Four of these hold a drone's battery and cargo tray to its legs, one at each leg. The leg is a 25 mm carbon tube that leans 16.5° from upright, its foot outward. At the level of the tray's flat underside, an M3 bolt through the tray stands 31 mm inboard of the leg's axis. In a full-thrust climb, each collar carries 66 N down at that bolt. The collar must go on from the leg's lower end, be set to height and then stay there, without drilling the carbon. It lives in rain and mud; 1,200 are made a year.

The leg may not be drilled, so the collar grips it. A ring with 3 mm of wall and a bore of 25.05 mm is split by a 2.6 mm slot on the outboard side, and one M3 screw across two lugs closes it. The bore leans 16.5° through a flat plate 9 mm thick, so the top lies flush under the tray. The ring is stretched 2.7 mm to keep its wall along the slanted bore.

The splay helps too. To slide down, the collars would have to move apart, and the tray between them prevents that.

An arm 11 mm wide reaches inboard to the tray's bolt. The load bends it with at most 66 N x 31 mm = 2.0 N m, which over a section of 11 x 9 mm is 14 MPa, low for 6061. The outline is milled from flat stock, and the bore follows in a tilted set-up.

The model, in FreeCAD:

```python
"""Tray collar."""

import math
import FreeCAD as App
import Part
from FreeCAD import Vector

CLEAR_M3 = 3.2
SPOT_D = 6
LEG_D = 25
LEG_BORE = LEG_D + 0.05
SPLAY = 16.5
SKID_X = 237
SLEEVE_D = 38
SKID_Z = SLEEVE_D / 2
SIN, COS = math.sin(math.radians(SPLAY)), math.cos(math.radians(SPLAY))
TRAY_Z = 225
TRAY_BOLT_X = 145
COLLAR_T, COLLAR_R, COLLAR_LUG, COLLAR_PINCH, COLLAR_SLIT, COLLAR_ARM_W = 9, 15.5, (25, 10), 21, 2.6, 11
TRAY_LEG_X = SKID_X - (TRAY_Z - SKID_Z) * SIN / COS
Y = Vector(0, 1, 0)
Z = Vector(0, 0, 1)


def hole(at, along, d, depth):
    """A hole from a point along a direction."""
    return Part.makeCylinder(d / 2, depth, at, along)


def block(xs, ys, zs):
    """A block between two values on each axis."""
    size = [abs(b - a) for a, b in (xs, ys, zs)]
    return Part.makeBox(*size, Vector(*[min(v) for v in (xs, ys, zs)]))


def span(size, middle=0.0):
    return middle - size / 2, middle + size / 2


def slot(x1, x2, width):
    """A round-ended plate between two centres on the x axis, its top at z = 0."""
    r = width / 2
    wire = Part.Wire([
        Part.LineSegment(Vector(x1, -r, 0), Vector(x2, -r, 0)).toShape(),
        Part.Arc(Vector(x2, -r, 0), Vector(x2 + r, 0, 0), Vector(x2, r, 0)).toShape(),
        Part.LineSegment(Vector(x2, r, 0), Vector(x1, r, 0)).toShape(),
        Part.Arc(Vector(x1, r, 0), Vector(x1 - r, 0, 0), Vector(x1, -r, 0)).toShape(),
    ])
    return Part.Face(wire).extrude(Vector(0, 0, -COLLAR_T))


def near(shape, *spots):
    """The collar's upright edges that lie nearest to these spots."""
    return [min(shape.Edges, key=lambda e: e.CenterOfMass.distanceToPoint(Vector(x, y, -COLLAR_T / 2)))
            for x, y in spots]


LEG_AXIS = Vector(-SIN, 0, COS)  # runs up a leg that splays toward +x

COLLAR_REACH = TRAY_LEG_X - TRAY_BOLT_X
COLLAR_SHIFT = COLLAR_T * SIN / COS

collar = slot(0, COLLAR_SHIFT, 2 * COLLAR_R)
collar = collar.fuse(block((0, COLLAR_LUG[0]), span(COLLAR_LUG[1]), (-COLLAR_T, 0)))
collar = collar.fuse(slot(-COLLAR_REACH, 0, COLLAR_ARM_W)).removeSplitter()
collar = collar.makeFillet(6, near(collar, *[(-COLLAR_R, y) for y in span(COLLAR_ARM_W)]))
collar = collar.makeFillet(3.2, near(collar, *[(COLLAR_R + COLLAR_SHIFT, y) for y in span(COLLAR_LUG[1])]))

pinch = Vector(COLLAR_PINCH, 0, -COLLAR_T / 2)
collar = collar.cut(hole(pinch + Y * (COLLAR_LUG[1] / 2), Y, SPOT_D, COLLAR_R)).removeSplitter()
for tool in (
    hole(LEG_AXIS * 10, -LEG_AXIS, LEG_BORE, 30),
    block((0, COLLAR_LUG[0]), span(COLLAR_SLIT), (-COLLAR_T, 0)),
    hole(pinch, Y, CLEAR_M3, COLLAR_R),
    hole(pinch, -Y, 3, COLLAR_R),
    hole(Vector(-COLLAR_REACH, 0, 0), -Z, CLEAR_M3, COLLAR_T),
):
    collar = collar.cut(tool)

result = collar
Part.show(result)
```
